- Holds the motor of a robot's wrist joint and ties its gear to the link.
- Datum: rear face of the gear's flange, Z toward the motor.
- Gear: Ø80; pilot bore Ø63.04, 2.1 deep. Four M3 screws at 45° + 90°k on Ø74 end here.
- Link: ledge face at Z 7, bore Ø68. Eight M3 screws pass to it on Ø74: 15°, 75°, 105°, 165°, 195°, 255°, 285°, 345°. A Ø4 dowel at 30° clocks the joint.
- Shaft Ø25 with a seal 32 × 4, front face at Z −1.5.
- Stator: steel, Ø50, Z 12.5 to 26.5; windings Ø46.8, 4 longer each way. Rotor: Z 10.5 to 28.5, 0.6 clear of the stator all round.
- Rear plate at Z 34.5: Ø64, pilot Ø50; four M3 on Ø57 at 45°, 135°, 215°, 315°.
- 80 N m through the joint at a stop; stator up to 120 °C, where the drive slows or parks the arm.
- 1,800 a year.

Heat and concentricity decide this part. I turn it from 6061-T6, which leads the motor's heat to the link, and bore the stator's seat true to the gear's pilot.

The stator is shrunk in, without screws or glue. Aluminium grows more than steel: at 120 °C the seat opens by about 11.6e-6 × 50 × 100 = 0.06 mm. I bore it 49.93 mm, 0.07 under the stator, with a tolerance of −0.025 and nothing over. The widest seat still grips by 0.01 mm. Heated to 150 °C, the bore opens by about 0.15 mm and the stator drops in against its shoulder.

A Ø80 collar, 7 mm thick, is clamped between gear and ledge and carries the 80 N m. The Ø64 body passes the link's bore with 2 mm to spare, and its 7 mm wall takes the rear threads with 2 mm of metal on each side. A 5 mm web, bored Ø25.5, backs the seal and keeps the shaft within 0.25 mm of centre there during assembly. It doesn't keep the shaft straight: 0.5 mm of play over 5 mm lets the rotor's far end swing by over 2 mm, and the air gap is 0.6 mm. A guide must hold the shaft straight until the rear bearing is in, or the rotor strikes the stator.

The model, in build123d:

```python
"""Motor housing small. Z runs toward the motor from the joint's output face; the brief's datum, the rear face of the gear's flange, lies at Z 40."""

import math
from types import SimpleNamespace as Sizes
from build123d import *

GLUE_GAP = 0.05
PIN_GRIP = 0.02
CATCH = 0.5
ROOT_PLAY = 0.12
BEARING_WIDTH = 7
SHAFT_SEAL_WIDTH = 4
PLATE, BRAKE_PILOT, BRAKE_FLANGE, BRAKE_LENGTH, WAVE_WASHER = 5, 1, 3, 14, 0.8
RING_WIDTH = 4
BOARD = 1.6
LOW_PILLAR = 6
HIGH_PILLAR = 10
READER_CHIP, ENCODER_GAP, RING_ROOM = 0.6, 0.4, 1.5  # each encoder ring is set to its gap by a gauge, and has this room to slide before its shoulder
TUBE_BEARING_AT = 5  # over the drive board
REAR_SCREWS = (45, 135, 215, 315)  # one is out of step, so that bearing plate, brake and heat sleeve fit one way only
CLOCK_ANGLE = 30
DOWEL = 4
DOWEL_LENGTH = 10
DOWELS = {"Dowel": (DOWEL, DOWEL_LENGTH), "Clock dowel": (6, 12)}
CLEARANCE = {2.5: 2.7, 3: 3.4, 4: 4.5, 5: 5.5, 6: 6.6}
PITCH = {2.5: 0.45, 3: 0.5, 4: 0.7, 5: 0.8, 6: 1}
CUP_WALL = 24
CAM_HUB = 7
ROLLER_PILOT = 54
ROLLER_D, ROLLER_TRACK = 4, 72.5  # cup-type gear only: the output bearing's crossed rollers, and their circle
SEAL_BOSS_D, SEAL_BOSS = 36, 3  # cup-type gear only: a boss that carries the shaft seal forward; this housing has none


def module(**sizes):
    """A module's sizes, and the depths at which its parts follow each other."""
    m = Sizes(**sizes)
    if m.form == "hat":
        m.z_bearing = m.flange_t + m.spline_t  # crossed roller bearing
        m.z_hat = m.z_bearing + m.roller_t  # the gear's fixed flange
        m.z_front, m.z_cam = m.flange_t, m.z_bearing + 3  # both ends of the cam's hub
        m.rim_t, m.track_d, m.track_depth, m.seal_boss = m.flange_t, m.spline_d + 1, m.roller_t / 6, 0
        m.hat_step, sealed = m.spline_d + 3, round(m.teeth + 2.6)  # pilot of the motor housing in that flange; the O-ring on the output flange's back
    else:
        m.z_hat = m.flange_t + CUP_WALL
        m.z_bearing = m.z_hat - m.roller_t
        m.z_front, m.z_cam = m.z_hat, m.z_hat + CAM_HUB
        m.track_d, m.track_depth, m.seal_boss, sealed = ROLLER_TRACK, ROLLER_D / math.sqrt(2), SEAL_BOSS, ROLLER_PILOT
    m.z_floor = m.z_front - BEARING_WIDTH - WAVE_WASHER  # of the front bearing's seat
    m.z_collar = m.z_hat + m.hat_t  # motor housing
    m.z_ledge = m.z_collar + m.collar_t  # the link's ledge
    m.z_wall = m.z_collar + m.wall_t
    m.z_stack = m.z_wall + 1 + m.winding
    m.z_plate = m.z_stack + m.stack + m.winding + 4
    m.z_brake = m.z_plate + PLATE
    m.z_rear_bearing = m.z_brake - BRAKE_PILOT - BEARING_WIDTH
    m.z_pillar = m.z_brake + BRAKE_LENGTH
    m.z_reader = m.z_pillar + LOW_PILLAR
    m.z_board = m.z_reader + BOARD + HIGH_PILLAR
    m.z_top = m.z_board + BOARD
    m.seal_d = m.od + 2
    m.hub_d = m.flange_d - ROOT_PLAY  # the output flange, on which the seam seal runs
    m.z_ring = m.z_reader - READER_CHIP - ENCODER_GAP - RING_WIDTH  # motor encoder ring
    m.z_hub = m.z_ring - RING_ROOM  # the brake hub's back
    m.z_output_ring = m.z_reader + BOARD + READER_CHIP + ENCODER_GAP
    m.z_foot = m.z_brake + BRAKE_FLANGE  # heat sleeve
    m.z_tube_end = m.z_top + TUBE_BEARING_AT + m.tube_bearing[2]
    m.tube_d = m.tube[0] + 1  # up to the output encoder ring's seat
    m.clock_d, m.clock_length = DOWELS[m.clock]
    m.hub_bore, m.ring_bore = m.end_bearing[0] - 0.5, m.end_bearing[0] - 1
    m.notch_r = m.lead_r[0] - 3.5
    kinds = {"supply in": f"Harness {m.inlet}", "supply out": f"Harness {m.rear}", "bus in": "Data", "bus out": "Data", "motor": f"Motor {m.rear}", "brake": "Two-pole", "lamp": "Lamp"}
    m.plugs = {name: (kinds[name], *at) for name, at in m.plugs.items()}
    m.o_rings = (sealed, m.hat_step + 2, round(m.flange_d - 2 * m.cord))
    return m


DIAGONALS = (45, 135, 225, 315)
EIGHT = dict(link_screws=tuple(a for a in range(15, 360, 30) if a not in DIAGONALS), gear_screws=DIAGONALS)
SMALL_REAR = dict(end_bearing=(20, 32, 7), seal_land=25, tube_bearing=(15, 24, 5), shaft_seal=32, cam_bore=22, shaft_bore=17, tube=(15, 13), ring_d=34,
                  pillars=(0, 120, 240), pillar_r=21, header_r=28, lead_angle=258, bundles=(0.9,), brake_lead=(0, -3.2), eye=12, cord=1, rear="small", clock="Dowel")
SMALL = module(size="small", inlet="small", form="hat", gear=17, ratio=101, od=80, circle=74, screw=3, link_screw=35, gear_screw=25, ledge_t=10, ledge_d=68,
               flange_d=64, flange_t=14, root_circle=40, root_screws=tuple(22.5 + 45 * k for k in range(8)), root_screw=(4, 16), root_web=7, root_hole=30,
               spline_d=60, spline_t=6.5, spline_circle=54, spline_screw=(3, 20), spline_grip=6.5, cup=41.7, teeth=43.4, roller_t=17, hat_t=2.5,
               collar_t=7, wall_t=7.5, housing_d=64, rear_circle=57,
               stator=50, shrink=0.07, stack=14, winding=4, gap_d=35, rotor_bore=26, rim=1.6, brake_d=50, board_d=66, lead_r=(23, 28.2), phases=3.4, **SMALL_REAR, **EIGHT,
               plugs={"motor": (180, 25), "brake": (231, 28), "supply in": (66, 25.5), "bus in": (40, 27.5), "supply out": (294, 25.5), "bus out": (320, 27.5), "lamp": (100, 27)})


def polar(circle, angles):
    return [(circle / 2 * math.cos(math.radians(a)), circle / 2 * math.sin(math.radians(a))) for a in angles]


def broken(profile):
    """A profile of (diameter, z) or (diameter, z, chamfer) corners as plain (radius, z) points."""
    corners, points = [Vector(p[0] / 2, p[1]) for p in profile], []
    for k, (corner, given) in enumerate(zip(corners, profile)):
        if len(given) == 2:
            points.append(corner)
        else:
            points += [corner + (other - corner).normalized() * given[2] for other in (corners[k - 1], corners[(k + 1) % len(corners)])]
    return [(p.X, p.Y) for p in points]


def turned(profile, *blends):
    """The profile revolved about Z. blends: (diameter, z, radius) of each corner that is rounded."""
    with BuildPart(mode=Mode.PRIVATE) as body:
        with BuildSketch(Plane.XZ) as section:
            Polygon(*broken(profile), align=None)
            for d, z, radius in blends:
                fillet(section.vertices().sort_by_distance((d / 2, z))[0], radius)
        revolve(section.sketch, axis=Axis.Z)
    return body.part


def bores(d, z0, z1, points=((0, 0),)):
    """Holes of one size between two heights, to be taken away."""
    return [Pos(x, y, min(z0, z1)) * Solid.make_cylinder(d / 2, abs(z1 - z0)) for x, y in points]


def drill_depth(size, thread):
    return thread + 3 * PITCH[size]


def tapped(size, z, thread, points, point=0.0):
    """Blind threads from the face at z; a negative length goes down. point: the drill's, as a share of its diameter."""
    deep = math.copysign(drill_depth(size, abs(thread)), thread)
    core = size - PITCH[size]
    hole = turned([(0, z), (size, z), (size, z + thread), (core, z + thread), (core, z + deep), (0, z + deep + math.copysign(point * core, thread))])
    return [Pos(x, y) * hole for x, y in points]


def remove(shapes, place=Location()):
    add([place * shape for shape in shapes], mode=Mode.SUBTRACT)


def clock_points(m, turn=0):
    return polar(m.circle, (CLOCK_ANGLE + turn,))


def seal_depth(m):
    """The motor housing's front, where the shaft seal begins."""
    return m.z_collar - 1.5 - m.seal_boss


def motor_housing_profile(m):
    """The stator is dropped into the hot housing, down to its shoulder."""
    front, web, z_back = seal_depth(m), seal_depth(m) + SHAFT_SEAL_WIDTH, m.z_stack + m.stack
    mouth_d, seat, winding = m.stator + GLUE_GAP, m.stator - m.shrink, m.stator - 2 * m.rim + 1.2
    face = front + m.seal_boss
    boss = [(SEAL_BOSS_D, front, 0.3), (SEAL_BOSS_D, face)] if m.seal_boss else []
    return [(m.shaft_seal, front, 0.4), *boss, (m.hat_step, face, 0.3), (m.hat_step, m.z_collar),
            (m.od, m.z_collar, 0.3), (m.od, m.z_ledge, 0.6), (m.housing_d, m.z_ledge), (m.housing_d, m.z_plate, 0.5), (mouth_d, m.z_plate, 0.5),
            (mouth_d, z_back + 1), (seat, z_back), (seat, m.z_stack), (winding, m.z_stack), (winding, m.z_wall),
            (m.seal_land + CATCH, m.z_wall, 0.4), (m.seal_land + CATCH, web), (m.shaft_seal, web)]


REAR_SCREW, REAR_THREAD = (3, 16), 8


def rear_points(m):
    return polar(m.rear_circle, REAR_SCREWS)


m = SMALL

with BuildPart() as housing:
    add(turned(motor_housing_profile(m)))
    remove(bores(CLEARANCE[m.screw], m.z_collar, m.z_ledge, polar(m.circle, m.link_screws)))
    remove(bores(m.screw, m.z_collar, m.z_ledge, polar(m.circle, m.gear_screws)))
    remove(bores(m.clock_d - PIN_GRIP, m.z_collar, m.z_ledge, clock_points(m)))
    remove(tapped(REAR_SCREW[0], m.z_plate, -REAR_THREAD, rear_points(m)))

result = housing.part
```
